In a robot's wrist, a 12 mm cross shaft carries a mitre gear at its inner end and a belt pulley at its outer end. Design the housing that holds this shaft in the wrist's aluminium cheek. Distances run outward from the point where the gear axes cross.

- The gear's back face is at 40 mm. The gear is 55 mm across and goes in together with the shaft.
- The cheek has a 58 mm bore, opening at 67 mm into a recess 84 mm wide, with four M5 threads on a 71 mm circle.
- The pulley's hub starts at 75 mm.
- Bearings are 12 × 28 × 8; the shaft seal is 12 × 22 × 7.

Grease lies on the gear side and must not reach the belt. Torque peaks at about 10 N m, speed at 3,333 rpm. Each robot has two, so 400 a year.

With a gear at one end and a belt at the other, the shaft is pulled sideways at both. I place the two bearings as far apart as the space allows, at 40 to 48 and 67 to 75 mm, so their centres are 27 mm apart. Each has its own shoulder, and the outer rings slide in, since they are pressed only on the shaft.

The lip seal sits between them in a 22 mm seat, and a 20 mm way leads on to the outer bearing. An O-ring groove, 3 mm wide and 1.5 mm deep at 58 mm, shuts the path round the outside.

Everything is round about one axis, so it is turned from C45 in two chuckings; the four 5.5 mm holes are drilled in a jig. The body is 0.03 mm under the bore. An 8 mm flange, 82 mm across, sits in the recess and ends where the pulley's hub begins. Blackening is enough in this greased, covered place.

CAD program (CadQuery, mm):

```python
"""Cartridge."""

import math
import cadquery as cq

CLEARANCE = {3: 3.4, 4: 4.5, 5: 5.5, 6: 6.6, 8: 9, 10: 11, 12: 13.5, 16: 17.5, 20: 22}
BEARINGS = {"6001": (12, 28, 8), "6301": (12, 37, 12), "6305": (25, 62, 17), "6805": (25, 37, 7), "6808": (40, 52, 7), "6813": (65, 85, 10)}

MITRE_BACK = 40
CROSS_D = 12
CARTRIDGE_D, CARTRIDGE_FLANGE, CARTRIDGE_SEAT, CARTRIDGE_END = 58, 82, 67, 75
CARTRIDGE_SCREWS = (5, 71, 4)  # thread, pitch circle, count
CROSS_SEAL = (CROSS_D, 22, 7)
CROSS_WAY = 20
CARTRIDGE_GROOVE = (58, 3, 1.5)
PLAY = 0.03


def turned(points):
    """A solid of revolution from (radius, height) points, about the z axis."""
    return cq.Workplane("XZ").polyline(points).close().revolve(360, (0, 0), (0, 1))


def round_groove(r, z, wide, deep):
    """For an O-ring on a spigot of this radius, or in a bore if deep is negative."""
    mouth = r + math.copysign(1, deep)
    return turned([(r - deep, z - wide / 2), (mouth, z - wide / 2), (mouth, z + wide / 2), (r - deep, z + wide / 2)])


CROSS_SEAL_Z = MITRE_BACK + BEARINGS["6001"][2] + 1


def twin_seats(start):
    """Bores for two 6001 bearings and the lip seal between them, from the outer end inward. H7: the outer rings slide, each away from its shoulder."""
    _, d, wide = BEARINGS["6001"]
    r, web, seal, end, inner, floor = d / 2, CROSS_WAY / 2, CROSS_SEAL[1] / 2, CARTRIDGE_END, MITRE_BACK + wide, CROSS_SEAL_Z + CROSS_SEAL[2]
    return [(r + 0.5, end), (r, end - 0.5), (r, end - wide), (web, end - wide), (web, floor), (seal, floor), (seal, inner + 0.5), (seal + 0.5, inner), (r, inner), (r, start + 0.5), (r + 0.5, start)]


CARTRIDGE_PROFILE = [(CARTRIDGE_D / 2 - 1, MITRE_BACK), ((CARTRIDGE_D - PLAY) / 2, MITRE_BACK + 1), ((CARTRIDGE_D - PLAY) / 2, CARTRIDGE_SEAT), (CARTRIDGE_FLANGE / 2, CARTRIDGE_SEAT),
                     (CARTRIDGE_FLANGE / 2, CARTRIDGE_END - 0.5), (CARTRIDGE_FLANGE / 2 - 0.5, CARTRIDGE_END), *twin_seats(MITRE_BACK)]

screw_d, screw_circle, screw_count = CARTRIDGE_SCREWS

result = (
    turned(CARTRIDGE_PROFILE)
    .cut(round_groove((CARTRIDGE_D - PLAY) / 2, *CARTRIDGE_GROOVE))
    .faces(">Z")
    .workplane(origin=(0, 0, CARTRIDGE_END))
    .polarArray(screw_circle / 2, 180 / screw_count, 360, screw_count)
    .hole(CLEARANCE[screw_d])
)
```
